Inside a seed drone's hopper this arm hangs from a level shaft and swings a rubber paddle 60 degrees each way to break up bridged seed; 40 a year. The shaft offers a flat 62 mm long, 2.8 mm above its axis, with two M4 threaded holes 40 mm apart, and the 60 mm wide paddle is held by two M3 screws 36 mm apart, 60 mm below the axis. If the paddle jams, the drive pushes with 3.2 N m, at worst on the paddle's tip 79 mm below the axis, and the seed is damp and abrasive.

The arm has to turn from a level seat to a hanging blade, which is one right-angle bend in sheet. 304 stainless stands damp seed without a coating that would wear off.

A solid blade would push the whole mass of seed, so a 36 x 36 mm window lets seed through and leaves two legs 12 mm wide. Those legs decide the thickness. A jam puts 3.2 / 0.079 = 40 N on the tip, which is 2.5 N m where the legs reach their narrowest, below the window's rounded top corners. In 2.28 mm sheet that gives about 120 MPa, against a yield of about 205. In 1.52 mm sheet it would be about 270, and the legs would stay bent.

The top is 60 mm wide, to match shaft flat and paddle, with 4.5 mm holes for the M4 screws and 3.4 mm holes for the paddle's. The hanging blade ends 7.5 mm below the paddle screws, so the rubber beyond can flex over a trapped grain.

The part in CadQuery (millimetres):

```python
"""Agitator arm, drawn on the shaft's flat: z = 0 lies 2.8 above the shaft's axis, and y runs along the shaft."""

import cadquery as cq

CLEAR = {3: 3.4, 4: 4.5, 5: 5.5}  # clearance holes, ISO 273 medium
AGITATOR_FLAT = 2.8
AGITATOR_SCREW_Y = 20
PADDLE_W = 60
PADDLE_SCREW_R, PADDLE_SCREW_Y = 60, 18
STIR_T, STIR_R, STIR_BEND = 2.28, 2.3, 9

inner_x = STIR_BEND + STIR_R
outer_x = inner_x + STIR_T
tip_z = -STIR_R - (PADDLE_SCREW_R + 8)
paddle_screw_z = -AGITATOR_FLAT - PADDLE_SCREW_R

# The bent sheet
arm = (
    cq.Workplane("XZ")
    .moveTo(-7, 0)
    .lineTo(STIR_BEND, 0)
    .tangentArcPoint((inner_x, -STIR_R), relative=False)
    .lineTo(inner_x, tip_z)
    .lineTo(outer_x, tip_z)
    .lineTo(outer_x, -STIR_R)
    .tangentArcPoint((STIR_BEND, STIR_T), relative=False)
    .lineTo(-7, STIR_T)
    .close()
    .extrude(PADDLE_W / 2, both=True)
)
arm = arm.edges("|Z").edges("<X").fillet(2)
arm = arm.edges("|X").edges("<Z").fillet(2)

# Screw holes for the shaft and the paddle
shaft_holes = (
    cq.Workplane("XY", origin=(0, 0, -1))
    .pushPoints([(0, AGITATOR_SCREW_Y), (0, -AGITATOR_SCREW_Y)])
    .circle(CLEAR[4] / 2)
    .extrude(STIR_T + 2)
)
paddle_holes = (
    cq.Workplane("YZ", origin=(STIR_BEND, 0, 0))
    .pushPoints([(PADDLE_SCREW_Y, paddle_screw_z), (-PADDLE_SCREW_Y, paddle_screw_z)])
    .circle(CLEAR[3] / 2)
    .extrude(STIR_R + 2 * STIR_T)
)

# Window in the flange
window = (
    cq.Workplane("YZ", origin=(STIR_BEND, 0, -32))
    .rect(36, 36)
    .extrude(STIR_R + 2 * STIR_T)
    .edges("|X")
    .fillet(6)
)

result = arm.cut(shaft_holes).cut(paddle_holes).cut(window)
```
